The sample chamber of a fluorescence instrument needs a dark lining that holds a 20 ml spill and bears wiping with 70% ethanol.

Datum: cuvette axis at the bench's top; x right, y rear, z up.
- Screws (M4) pass into or through the bench at (±28, 0), (±38, -38) and (±16, 38), and 4 mm pins at (-18, 12) and (18, -10).
- The cuvette holder and filter block are fixed there, with their undersides at z = 5.
- At z = 40, a 22 mm beam enters from the rear and a 32 mm lens barrel meets the right wall, sealed outside by an O-ring.
- In front, 11 mm ports with rubber plugs lie at x = -25.5 and 15.5 (z = 11) and x = -5 (z = 22).
- The lid's soft foam has its free underside at z = 88.1. It covers a frame from 92 x 98 to 109 x 115 mm.
- Neighbours leave 103 mm in x and 109 mm in y.
- 1,000 a year.

A spill finds any seam, so the lining is one moulded tub. Folded sheet would need sealed corners. Glass-filled PBT withstands ethanol, and moulded in black it needs no paint that wiping could wear off.

Eight fixings must pierce the floor. Each goes through a boss whose top is at z = 5, 3 mm above the floor. The bosses also carry holder and filter block at their height. Below their tops the tub holds 94 x 100 x 3 mm = 28 ml, less about 2 ml for the bosses, so more than 25 ml. The lowest port begins at z = 5.5, above that level.

The top measures 100 x 106 mm and reaches z = 89.7, so its edge sinks 1.6 mm into the lid's foam and shuts out room light. The barrel's hole is 32.6 mm, which leaves 0.3 mm all round for the O-ring to cover.

Walls and floor are 2 mm thick. The walls lean by 0.6 degrees to leave the mould, and slides form the side openings.

The part in CadQuery (millimetres):

```python
"""Liner. A seamless tub: every hole in its floor is in a boss, and it holds 25 ml of spill below them."""

from math import radians, tan
import cadquery as cq

PORT_D = 11
PORTS = [(-95.5, 156), (-75, 167), (-54.5, 156)]
AXIS_X = -70
CELL_Y = -145
BEAM_Z = 185
BENCH_Z = 145
BEAM_H = BEAM_Z - BENCH_Z
LID_WALL = 2.4
HINGE_Z = 237
HINGE_R = 3.5
LID_TOP = HINGE_Z + HINGE_R
CEILING, SEAL_T, SEAL_SQUEEZE = LID_TOP - LID_WALL, 5, 1.6
LINER_TOP = CEILING - SEAL_T + SEAL_SQUEEZE
LINER_W, LINER_L, LINER_T, LINER_DRAFT, LINER_BOSS, LINER_SCREWS = 100, 106, 2, 0.6, 5, [(-38, -38), (38, -38)]
LENS_CLEAR = 22
FILTER_Y = CELL_Y + LINER_L / 2 - LINER_T - 1
FILTER_SCREWS = [(-16, -12), (16, -12)]
THUMBSCREWS, HOLDER_PINS = [(-28, 0), (28, 0)], [(-18, 12), (18, -10)]
BARREL_D = 32


def shifted(points, by):
    return [(x + by[0], y + by[1]) for x, y in points]


def liner_body(inset):
    """The liner as a solid, standing on z = 0; with an inset, the room inside it."""
    w, l, r = LINER_W - 2 * inset, LINER_L - 2 * inset, 6 - inset
    height = LINER_TOP - BENCH_Z - inset
    draft = height * tan(radians(LINER_DRAFT))
    foot = cq.Sketch().rect(w - 2 * draft, l - 2 * draft).vertices().fillet(r - draft).reset()
    rim = cq.Sketch().rect(w, l).vertices().fillet(r).reset()
    return (
        cq.Workplane("XY", origin=(0, 0, inset))
        .placeSketch(foot, rim.moved(cq.Location(cq.Vector(0, 0, height))))
        .loft(ruled=True)
        .faces("<Z").edges().fillet(3 - inset)
    )


def liner_ports():
    """What the rear, right and front walls are pierced by."""
    start, length = LINER_W / 2 - 4, LINER_L / 2 + 5 - (LINER_W / 2 - 4)
    rear = cq.Workplane("XZ", origin=(0, start, 0)).center(0, BEAM_H).circle(LENS_CLEAR / 2).extrude(-length)
    right = cq.Workplane("YZ", origin=(start, 0, 0)).center(0, BEAM_H).circle((BARREL_D + 0.6) / 2).extrude(length)
    front = (
        cq.Workplane("XZ", origin=(0, -start, 0))
        .pushPoints(shifted(PORTS, (-AXIS_X, -BENCH_Z)))
        .circle(PORT_D / 2)
        .extrude(length)
    )
    return rear, right, front


fixings = THUMBSCREWS + HOLDER_PINS + LINER_SCREWS + shifted(FILTER_SCREWS, (0, FILTER_Y - CELL_Y))

liner = liner_body(0).cut(liner_body(LINER_T))
liner = liner.newObject(liner.faces(">Z").val().innerWires()[0].Edges()).fillet(1)

bosses = (
    cq.Workplane("XY", origin=(0, 0, 1))
    .pushPoints(fixings)
    .circle(9.5 / 2 + (LINER_BOSS - 1) * tan(radians(1)))
    .extrude(LINER_BOSS - 1, taper=1)
)
holes = cq.Workplane("XY").pushPoints(fixings).circle(4.5 / 2).extrude(LINER_BOSS)
liner = liner.union(bosses).cut(holes)

for port in liner_ports():
    liner = liner.cut(port)

result = liner
```
